We need the base of a display stand for a 43 kg humanoid robot, 100 a year. The robot stands over it in shoes, 107 mm to each side of the middle, with the toes 185 mm in front of the ankles and the right shoe turned 8° outward. A post holds it by the pelvis and bears its weight; the soles end 1 to 3 mm above the base. Take the point midway between the ankles as datum, with x to the robot's left.

A post foot bolts on top, centred 185 mm behind the datum, with four M8 screws at 42 mm to each side and 18.7 mm before and behind its centre. Four levelling castors go underneath. Their centres lie at x = -111 and 139, and at 105 in front and 165 behind; each has four M6 screws on a 58 mm square, through a 4 mm flange. Nothing may stand up under the shoes. The base is also the ballast, so about 20 kg is welcome. It is used indoors and gets kicked.

The base has to carry the post with the robot on it, take the castors, reach under the shoes and be heavy low down, so a plain steel disc does everything. I take S235, 12.7 mm thick and 500 mm across: π/4 × 500² × 12.7 × 7.85e-6 = 19.6 kg.

The disc's centre lies 30 mm behind the datum, which brings the post's foot well inside the rim. At 450 mm diameter the left toes would hang about 17 mm over the front edge, and the right ones, which are turned out, about 30 mm. At 500 mm only the outer corner of the right toes passes the rim, by about 5 mm, and it bears no load.

All twenty holes are threaded in the plate itself, so no nuts are needed. An M6 × 16 through the castor's flange reaches 12 mm into it and ends below the top face. The post's M8 holes are threaded right through as well. The robot's weight tips the post forward with 43 × 9.81 × 0.185 = 78 N m. Over the 37.4 mm between the front and rear screws that is about 1 kN on each rear one, which is little for an M8.

The outline is laser-cut, the holes are drilled, the edges are broken for the sake of ankles and hands, and powder coating stands up to shoes.

CAD program (CadQuery, mm):

```python
"""Stand plate. The origin lies on its top face, straight below the brief's datum; x runs to the robot's left, y to its back and z up."""

import math
import cadquery as cq

PLATE_D, PLATE_T, PLATE_Y = 500, 12.7, 30
CASTOR_HOLES = 58
CASTOR_GRID = (250, 270)
POST_Y = 185
FOOT_CIRCLE = 92


def polar(d, angles):
    return [(d / 2 * math.cos(math.radians(a)), d / 2 * math.sin(math.radians(a))) for a in angles]


def grid(wide, long):
    return [(x * wide / 2, y * long / 2) for x in (-1, 1) for y in (-1, 1)]


FOOT_SCREW_D = 8
FOOT_SCREWS = [(x, POST_Y + y) for x, y in polar(FOOT_CIRCLE, (24, 156, 204, 336))]
CASTOR_SPINDLE = -14
CASTORS = [(x - CASTOR_SPINDLE, PLATE_Y + y) for x, y in grid(*CASTOR_GRID)]
CASTOR_SCREW_D = 6
CASTOR_SCREWS = [(cx + x, cy + y) for cx, cy in CASTORS for x, y in grid(CASTOR_HOLES, CASTOR_HOLES)]

result = (
    cq.Workplane("XY")
    .moveTo(0, PLATE_Y)
    .circle(PLATE_D / 2)
    .extrude(-PLATE_T)
    .pushPoints(FOOT_SCREWS)
    .hole(FOOT_SCREW_D)
    .pushPoints(CASTOR_SCREWS)
    .hole(CASTOR_SCREW_D)
)
```
